- Stands on a shaker's chamber floor beside the wall. It holds the guide of a door stay and the outer end of an ejector shaft.
- Datums: floor, machine's middle plane, and the upright line through both axes.
- Guide: an M5 screw at 86 mm height, entering from the middle of the machine. The guide's parts need a flat face 453.8 mm from the middle plane.
- Shaft: 14 mm across, at 20 mm height, turning by 12 degrees. It carries a lever whose hub, 22 mm across, turns 0.2 mm from the guide's flat face, on the side towards the middle plane.
- The chamber wall is 462.5 mm from the middle plane.
- The floor has M5 threads 440 mm from the middle plane, 33 mm before and behind the upright line.
- Load with the door level and the tray out: 235 N at the guide, towards the door and 14 degrees upward. The shaft adds about 125 N.
- Spills, detergent, 70% ethanol, up to 65 °C.
- 1,600 a year; one part for left and right.

Both axes sit in one upright plate, so their 66 mm spacing is cut into the part and does not depend on assembly. The bracket is laser cut from 5 mm stainless 304 and bent once; it stands in spills and needs no coating.

- **Thickness.** 5 mm gives the guide's M5 thread one diameter of depth. The plate then ends 458.8 mm from the middle plane, 3.7 mm short of the wall.
- **Foot.** With so little room outside, it points to the middle of the machine, where the screws can be reached from above. It is 84 mm long: the guide's pull tips the bracket about the foot's front edge, and the rear screw, 75 mm behind that edge, holds about 235 x (cos 14° x 86 + sin 14° x 42) / 75 = 293 N.
- **Outline.** The plate narrows from 84 mm at the foot to 31 mm at the guide, as the bending falls off. It is the same front and back, so turning it round makes the other side's bracket.
- **Shaft hole.** 14.2 mm lets the shaft turn freely. The hole's edge is only 2.9 mm from the bend, too near to stay round when the sheet is bent. So it is laser cut at 10 mm and bored to 14.2 mm after bending, 66 mm from the guide's hole.
- **Bend.** With a square edge, the lever's hub clears the 5 mm inside radius by only 0.1 mm, less than its 0.2 mm gap to the plate, so it can rub on the bend. The lever's designer is therefore asked for a 2 mm chamfer on the hub's edge towards the plate. With it the hub clears the bend by 0.8 mm and meets the flat plate first, and the bracket keeps its inside radius of one thickness.

The model, in OpenSCAD:

```openscad
// Stay bracket. x counts from the machine's middle plane, y from the upright
// line through both axes, z from the ground, 136 mm below the chamber floor.

$fn = 96;

SIDES = [-1, 1];
CLEAR = 5.5;  // clearance holes
PLAY = 0.2;
FRAME_TOP = 130;
SKIN = 1;
CHASSIS_T = 5;
CHASSIS_TOP = FRAME_TOP + CHASSIS_T;
FLOOR = CHASSIS_TOP + SKIN;
LINK_T = 3;
ARM_T = 5;
ARM_X = 444;
NYLON_T = 1.6;
STAY_X = ARM_X + ARM_T + PLAY;
EAR_X = STAY_X + LINK_T + NYLON_T;
GUIDE = [210, 222];
ROCKER = [GUIDE[0], 156];
ROCKER_D = 14;
EAR_SCREWS = [for (s = SIDES) [440, GUIDE[0] + 33 * s]];
eps = 0.01;

function unit(v) = v / norm(v);

// The arc of radius r that rounds corner b between its neighbours a and c.
function arc(a, b, c, r) =
    let (
        u = unit(a - b),
        v = unit(c - b),
        half = acos(u * v) / 2,
        centre = b + unit(u + v) * r / sin(half),
        from = b + u * r / tan(half) - centre,
        start = atan2(from.y, from.x),
        sweep = (180 - 2 * half) * sign(v.x * u.y - v.y * u.x),
        steps = ceil($fn * abs(sweep) / 360)
    )
    [for (i = [0 : steps])
        let (angle = start + sweep * i / steps)
        centre + r * [cos(angle), sin(angle)]];

// A polygon; a third number rounds that corner.
module outline(corners) {
    n = len(corners);
    xy = [for (c = corners) [c[0], c[1]]];
    polygon([for (i = [0 : n - 1])
        each len(corners[i]) == 3
            ? arc(xy[(i + n - 1) % n], xy[i], xy[(i + 1) % n], corners[i][2])
            : [xy[i]]]);
}

// A hole along X through a sheet of thickness t whose inner face is at x.
module ear_hole(x, t, z, d) {
    translate([x - eps, 0, z])
        rotate([0, 90, 0])
            cylinder(d = d, h = t + 2 * eps);
}

// An ear whose inner face is at x, on a foot that points to the middle of the chamber.
module floor_bracket(x, t, screws, length, top) {
    foot = screws[0][0] - 12;
    root = FLOOR + 12;
    y = length / 2;

    difference() {
        union() {
            // foot and bend, with an inside radius of one thickness
            rotate([90, 0, 0])
                linear_extrude(length, center = true)
                    outline([
                        [foot, FLOOR], [x + t, FLOOR, 2 * t], [x + t, root],
                        [x, root], [x, FLOOR + t, t], [foot, FLOOR + t]
                    ]);

            // ear
            translate([x, 0, 0])
                rotate([90, 0, 90])
                    linear_extrude(t)
                        outline([
                            [-y, root - eps], [y, root - eps], [y, root + 8, 5],
                            [11, top, 8], [-11, top, 8], [-y, root + 8, 5]
                        ]);
        }

        for (s = screws)
            translate([s[0], s[1] - GUIDE[0], FLOOR - eps])
                cylinder(d = CLEAR, h = t + 2 * eps);

        ear_hole(x, t, ROCKER[1], ROCKER_D + PLAY);
    }
}

difference() {
    floor_bracket(EAR_X, ARM_T, EAR_SCREWS, 84, GUIDE[1] + 11);
    ear_hole(EAR_X, ARM_T, GUIDE[1], 5);
}
```
